- Handle of a bolt cutter, between the forged head and the hand; 100,000 a year, two per tool.
- Datum: the shoulder of the head, on the axis of its shank.
- The shank is oval, 14.8 × 8.8 mm, for 23 mm, then tapers over 10 mm to 11 × 7 mm. Each flat has two notches across it, 0.6 mm deep, at 9 and 17 mm.
- The two shoulders are 38 mm apart, and the shanks splay outward by 11° each.
- Closed, the tool may be 110 mm wide over grips of 21.6 mm diameter.
- The hand presses inward with 350 N, about 135 mm behind the shoulder. The grip covers the last 87 mm.
- The tube may reach 178 mm behind the shoulder, which keeps the tool to its 308 mm length.
- It must not work loose, and its outside should be smooth. Outdoor use.

Mild steel S235 tube of 16 × 2 mm is a stock size, soft enough to bend and to stretch over the shank. At the end of the shank the hand's moment is 350 N × 112 mm = 39 N·m. On the round section's 275 mm³ that is 143 MPa, below the 235 MPa yield.

Left straight at 11° of splay, two such handles would be about 127 mm wide. One bend of 7° back toward the centre line brings them to 96 mm. The bend has a radius of 120 mm, generous for this tube. In front of it are 42 mm of straight, for the shank and the change from oval to round. Behind it are 121 mm, so the grip sits wholly on a straight.

The shank has 5% more girth than the 12 mm bore, so pressing on makes the tube oval and tight. The wall is then swaged into the notches, which lock it lengthwise, while the outside stays smooth.

The part in FreeCAD (millimetres):

```python
"""Tube."""

import math

import FreeCAD as App
import Part
from FreeCAD import Vector

SHANK_W, SHANK_H, SHANK_L = 14.8, 8.8, 23  # its girth is 5% over that of the tube's bore, so the tube grips all round
NOTCH_Y, NOTCH_R, NOTCH_DEPTH = (9, 17), 4, 0.6  # across each flat of the shank; the tube's wall is swaged into them
TUBE_D = 16
TUBE_WALL = 2
TUBE_FRONT, TUBE_BEND, TUBE_BEND_R, TUBE_REAR = 42, 7, 120, 121


def oval(wall):
    """The outline of the shank at its rear end, grown by wall."""
    end_r = SHANK_H / 2 + wall
    flat = (SHANK_W - SHANK_H) / 2
    a = Vector(-flat, SHANK_L, -end_r)
    b = Vector(flat, SHANK_L, -end_r)
    c = Vector(flat, SHANK_L, end_r)
    d = Vector(-flat, SHANK_L, end_r)
    return Part.Wire([
        Part.LineSegment(a, b).toShape(),
        Part.Arc(b, Vector(flat + end_r, SHANK_L, 0), c).toShape(),
        Part.LineSegment(c, d).toShape(),
        Part.Arc(d, Vector(-flat - end_r, SHANK_L, 0), a).toShape(),
    ])


def seat():
    """The notched oval on which a tube sits."""
    part = Part.Face(oval(0)).extrude(Vector(0, -SHANK_L - 2, 0))
    for y in NOTCH_Y:
        for side in (1, -1):
            notch = Part.makeCylinder(
                NOTCH_R,
                SHANK_W,
                Vector(-SHANK_W / 2, y, side * (SHANK_H / 2 + NOTCH_R - NOTCH_DEPTH)),
                Vector(1, 0, 0),
            )
            part = part.cut(notch)
    return part


def run(wall):
    """The tube behind the shank, filled: its bore, grown by wall."""
    radius = TUBE_D / 2 - TUBE_WALL + wall
    circle = Part.makeCircle(radius)
    circle.Placement = App.Placement(Vector(0, TUBE_FRONT, 0), App.Rotation(Vector(1, 0, 0), 90))
    neck = Part.makeLoft([oval(wall), Part.Wire([circle])], True)

    bend = Part.makeTorus(
        TUBE_BEND_R, radius, Vector(-TUBE_BEND_R, TUBE_FRONT, 0), Vector(0, 0, 1), 0, 360, TUBE_BEND
    )

    a = math.radians(TUBE_BEND)
    bend_end = Vector(TUBE_BEND_R * (math.cos(a) - 1), TUBE_FRONT + TUBE_BEND_R * math.sin(a), 0)
    rear = Part.makeCylinder(radius, TUBE_REAR, bend_end, Vector(-math.sin(a), math.cos(a), 0))
    return neck, bend, rear


tube = Part.Face(oval(TUBE_WALL)).extrude(Vector(0, -SHANK_L, 0)).cut(seat())
for solid in run(TUBE_WALL):
    tube = tube.fuse(solid)
for bore in run(0):
    tube = tube.cut(bore)

result = tube
Part.show(result)
```
